A ring of rectangular stainless tube feeds the mist nozzles at the mouth of a fan duct. It sits on a holder plate, and four small lugs are to keep it there. Eighty lugs a year.

Radii are from the ring's axis:
- the ring's outer wall is at 412 mm, and its flat rear face lies on the holder; the corner between them is rounded to 6 mm;
- the holder is 6 mm thick, with four 9 mm holes at 429 mm, reached from behind;
- a cover, put on after the ring is screwed down, closes the front and outside, with its inner wall at 447 mm; no tool gets in there once it is on.

The nozzles' reaction presses the ring onto the holder. The lugs therefore carry only its 22 kg, water included, in jolts of 5 g: 270 N each. Always wet, sometimes with foam.

A nut could be held only until the cover is on; after that it would turn with its screw. The lug itself therefore carries the thread, so that the screws can still be tightened or undone from behind. It is an 8 mm plate with one M8 hole, which gives the screw a full diameter of thread.

It is cut from stainless 304 so that it can be welded to the stainless ring and left bare in the wet.

The lug is 40 mm wide and reaches 28 mm out from the ring, to a radius of 440 mm. That leaves 7 mm to the cover. Its inner edge is straight: over 40 mm the ring's curve falls away by only 0.5 mm, which the weld fills. The tube's rounded corner leaves more: only the front 2 mm of the lug's 8 mm edge touch the wall, and behind them a groove opens to 6 mm at the holder. The lug therefore gets a 4 mm fillet along its front, and the groove is filled with weld and ground flush, so that ring and lug lie flat on the holder. The outer corners are rounded to 6 mm.

270 N at 17 mm from the ring bends the root with 4.6 Nm, or 11 MPa in the plate. The front fillet, 2.8 mm through its throat, would see 88 MPa if it carried this alone, under half of the 205 MPa at which 304 yields. Thread length sets the thickness, not strength.

CAD program (build123d, mm):

```python
"""Ring tab. The origin is the middle of the screw hole, on the face that lies on the holder; x points away from the ring's axis, which is at x = -429, and the plate extends forward, toward -z."""

import math
from build123d import *

RING_R = 388
RING_SECTION = (48, 50, 4, 6)
RING_BOLTS = (4, 429)
RING_TAB = (40, 28, 8)


def edges_through(corners, closed=True):
    """Lines from corner to corner; a third number rounds that corner."""
    points, spans = [Vector(c[0], c[1]) for c in corners], []
    for k, (corner, p) in enumerate(zip(corners, points)):
        if len(corner) < 3 or not closed and k in (0, len(points) - 1):
            spans.append((p, None, p))
            continue
        back, on = (points[k - 1] - p).normalized(), (points[(k + 1) % len(points)] - p).normalized()
        half = math.radians(back.get_angle(on)) / 2
        reach, crown = corner[2] / math.tan(half), corner[2] / math.sin(half) - corner[2]
        spans.append((p + back * reach, p + (back + on).normalized() * crown, p + on * reach))
    edges = []
    for k, (start, middle, end) in enumerate(spans):
        if middle is not None:
            edges.append(Edge.make_three_point_arc(start, middle, end))
        if closed or k < len(spans) - 1:
            following = (k + 1) % len(spans)
            assert (spans[following][0] - end).dot(points[following] - points[k]) > 0, f"the radii at {corners[k]} run into each other"
            edges.append(Edge.make_line(end, spans[following][0]))
    return edges


def outline(corners):
    return Face(Wire(edges_through(corners)))


def holes(points, d):
    with Locations(*points):
        Circle(d / 2, mode=Mode.SUBTRACT)


width, reach, t = RING_TAB
inner = RING_R + RING_SECTION[0] / 2 - RING_BOLTS[1]
with BuildPart() as part:
    with BuildSketch():
        add(outline([(inner, -width / 2), (inner + reach, -width / 2, 6), (inner + reach, width / 2, 6), (inner, width / 2)]))
        holes([(0, 0)], 8)
    extrude(amount=-t)

result = part.part
```
